- What it does: ties the lower edge of a robot's plastic skirt to the steel deck inside it.
- Datum: the point on the deck's top face straight below the place where the skirt screw meets the bracket.
- Deck: two M3 threads, 13 and 24 mm inward from the datum.
- Skirt: 3 mm thick, leaning inward by about 15 degrees as it rises. Its M4 countersunk screw comes from outside, square to the skin, and meets the bracket 16.4 mm above the deck.
- The back of the screw cannot be reached once the skirt is on.
- Load: feet and trolleys knock the hem inward with 100 N. Between two brackets each takes 50 N; at worst the knock lands straight at one screw.
- Dry indoor use; 1,600 a year.

Four identical brackets serve all corners, because the tab follows the skirt's lean of about 15 degrees and the foot points straight inward.

It is a strip 14 mm wide, laser cut from 3.04 mm DC01 and bent once. A knock between two brackets bends each with 50 × 16.4 = 820 N mm. The weakest section is at the first foot hole, 14 − 3.4 = 10.6 mm wide, where the stress is 820 / (10.6 × 3.04² / 6) = 50 MPa. A knock straight at one screw doubles the stress to 100 MPa. DC01 starts to yield at 140 or more, so the bracket springs back even from the worst knock. A 1.9 mm sheet would then see 258 MPa, 1.8 times the 140 that DC01 is sure to bear, and could stay bent. The foot needs M3 screws 6 mm long.

Two foot screws in line stop the bracket from turning. The tab has a 5.4 mm hole for a pressed-in M4 nut, since no spanner gets behind it. Its outer face stays 0.25 mm off the skirt, so small errors don't push the skin out. Skirt, gap, tab and nut are together 3 + 0.25 + 3.04 + 2 = 8.3 mm deep, so the skirt screw must be 10 mm long. The finish is zinc.

CAD program (build123d, mm):

```python
"""Hem bracket."""

import math
from bisect import bisect
from functools import cache
from build123d import *

SKIRT = (
    (25, 275, 290, 290, 2, 0), (88, 266, 281, 281, 2, 0), (132, 258, 272, 272, 2, 0), (188, 243, 258, 258, 2, 0),
    (257, 222, 240, 240, 2, 0), (326, 203, 222, 222, 2, 0), (395, 188, 205, 205, 2, 0), (464, 178, 190, 190, 2, 0),
    (550, 171, 173, 173, 2, 0), (653, 167, 156, 156, 2.1, 0), (704, 164, 147, 147, 2.2, 0), (750, 160, 136, 136, 2.3, 0),
    (780, 151, 122, 122, 2.3, 0), (797, 143, 109, 109, 2.3, 0), (811, 132, 92, 92, 2.3, 0), (823, 116, 72, 72, 2.3, 0), (831, 101, 56, 56, 2.3, 0))
FORMED_WALL = 3
DRAFT = 1.5
LOW = (Align.CENTER, Align.CENTER, Align.MIN)
FRONT, REAR = -1, 1
SIDES = (1, -1)  # the robot's left and right
PLATE = 3.04
HEAVY = 4.76
CLINCH = {3: (4.2, 6.3, 1.5), 4: (5.4, 7.9, 2)}  # self-clinching nuts: hole, body, height
NUT_HOLE = {d: size[0] for d, size in CLINCH.items()}
CLEAR = {3: 3.4, 3.5: 3.9, 4: 4.5, 5: 5.5, 6: 6.6, 8: 9}
CHASSIS_Z = 30
FLOOR = CHASSIS_Z + HEAVY
POST_LONG = 98
DECK_Z = FLOOR + POST_LONG
DECK_TOP = DECK_Z + PLATE
HEM_SCREW = (236, 153)
HIP_SCREW_Z = 746
TAB_WIDE = 14
HEM_FOOT, TAB_GAP = ((0, -13), (0, -24)), 0.25


def sin(angle):
    return math.sin(math.radians(angle))


def cos(angle):
    return math.cos(math.radians(angle))


def tan(angle):
    return math.tan(math.radians(angle))


@cache
def fine(rows):
    """Rows about a millimetre apart, on smooth curves that pass through the given ones and never overshoot them."""
    steps = [math.hypot(b[0] - a[0], max(abs(v - u) for u, v in zip(a[1:], b[1:]))) for a, b in zip(rows, rows[1:])]
    rates = [[(v - u) / h for u, v in zip(a, b)] for a, b, h in zip(rows, rows[1:], steps)]
    slopes = [rates[0], *([2 * p * q / (p + q) if p * q > 0 else 0 for p, q in zip(a, b)] for a, b in zip(rates, rates[1:])), rates[-1]]
    out = []
    for k, h in enumerate(steps):
        for t in (i / math.ceil(h) for i in range(math.ceil(h))):
            out.append(tuple((1 + 2 * t) * (1 - t) ** 2 * a + t * (1 - t) ** 2 * h * p + t * t * (3 - 2 * t) * b + t * t * (t - 1) * h * q
                             for a, b, p, q in zip(rows[k], rows[k + 1], slopes[k], slopes[k + 1])))
    return [*out, rows[-1]]


def row_at(table, z):
    k = min(max(bisect(table, (z,)), 1), len(table) - 1)
    a, b = table[k - 1], table[k]
    return tuple(u + (v - u) * (z - a[0]) / (b[0] - a[0]) for u, v in zip(a, b))


def spot(row, angle, side):
    """The point of a section at an angle from the parting. The section leans in from the parting, for draft."""
    z, half, front, back, n, mid = row
    depth = front if side == FRONT else back
    reach = (abs(cos(angle)) ** n + abs(sin(angle)) ** n) ** (-1 / n)
    u, v = reach * cos(angle), reach * sin(angle)
    return u * (half - tan(2 * DRAFT) * min(depth, half) * v * math.exp(-3 * v)), mid + side * depth * v, z


def skin_y(rows, side, x, z):
    """Where the skin lies in y."""
    row, low, high = row_at(fine(rows), z), 0, 180
    for _ in range(40):
        angle = (low + high) / 2
        low, high = (angle, high) if spot(row, angle, side)[0] > x else (low, angle)
    return spot(row, angle, side)[1]


def on_skin(rows, side, x, z):
    """The tangent plane there: its z points outward and its x is level."""
    across = Vector(1, skin_y(rows, side, x + 0.5, z) - skin_y(rows, side, x - 0.5, z), 0)
    upward = Vector(0, skin_y(rows, side, x, z + 0.5) - skin_y(rows, side, x, z - 0.5), 1)
    return Plane((x, skin_y(rows, side, x, z), z), x_dir=across * -side, z_dir=across.cross(upward) * -side)


CUT = Mode.SUBTRACT
MIDDLE = ((0, 0),)


def stud(d, z0, z1, spots=MIDDLE, on=Plane.XY, mode=Mode.ADD):
    with Locations(*[on.location * Pos(x, y, min(z0, z1)) for x, y in spots]):
        Cylinder(d / 2, abs(z1 - z0), align=LOW, mode=mode)


def bore(d, z0, z1, spots=MIDDLE, on=Plane.XY):
    stud(d, z0, z1, spots, on, CUT)


def folded(points, t, on, radius=1):
    """The section of a bent sheet. The points follow one face, the metal lies on their left, and the inside radius is in thicknesses."""
    line = [Vector(p) for p in points]
    ways = [(b - a).normalized() for a, b in zip(line, line[1:])]
    lefts = [Vector(-w.Y, w.X) for w in ways]
    other = [p + (a + b) * (t / (1 + a.dot(b))) for p, a, b in zip(line, [lefts[0], *lefts], [*lefts, lefts[-1]])]
    with BuildSketch(on, mode=Mode.PRIVATE) as sketch:
        Polygon(*line, *other[::-1], align=None)
        for k in range(1, len(line) - 1):
            inner, outer = (other[k], line[k]) if ways[k - 1].cross(ways[k]).Z > 0 else (line[k], other[k])
            fillet(sketch.vertices().sort_by_distance(inner)[0], radius * t)
            fillet(sketch.vertices().sort_by_distance(outer)[0], (radius + 1) * t)
    return sketch.sketch


def skirt_seats(side):
    """Two screws at the hem and one under the waist."""
    return [*(on_skin(SKIRT, side, s * HEM_SCREW[0], HEM_SCREW[1]) for s in SIDES), on_skin(SKIRT, side, 0, HIP_SCREW_Z)]


def bracket_seat(seat, level):
    """For a screw seat on the skirt: the plane under it at that level, with y outward; the seat's height over it; and the skirt's lean."""
    spot, normal = seat.origin - seat.z_dir * (FORMED_WALL + TAB_GAP), seat.z_dir
    return Plane((spot.X, spot.Y, level), x_dir=(normal.Y, -normal.X, 0), z_dir=(0, 0, 1)), spot.Z - level, math.degrees(math.asin(normal.Z))


HEM_SEATS = [bracket_seat(seat, DECK_TOP) for side in (FRONT, REAR) for seat in skirt_seats(side)[:2]]


def tab_line(high, lean):
    """The outer face of a tab that leans with the skirt, from its root to its tip, and the plane of its screw."""
    return [(high * tan(lean), 0), (-TAB_WIDE / 2 * sin(lean), high + TAB_WIDE / 2 * cos(lean))], Plane((0, 0, high), z_dir=(0, cos(lean), sin(lean)))


@cache
def make_hem_bracket():
    line, seat = tab_line(*HEM_SEATS[0][1:])
    with BuildPart() as bracket:
        extrude(folded([(HEM_FOOT[-1][1] - 7, 0), *line], PLATE, Plane.YZ), TAB_WIDE / 2, both=True)
        bore(CLEAR[3], 0, PLATE, HEM_FOOT)
        bore(NUT_HOLE[4], -PLATE, 0, on=seat)
    return bracket.part


result = make_hem_bracket()
```
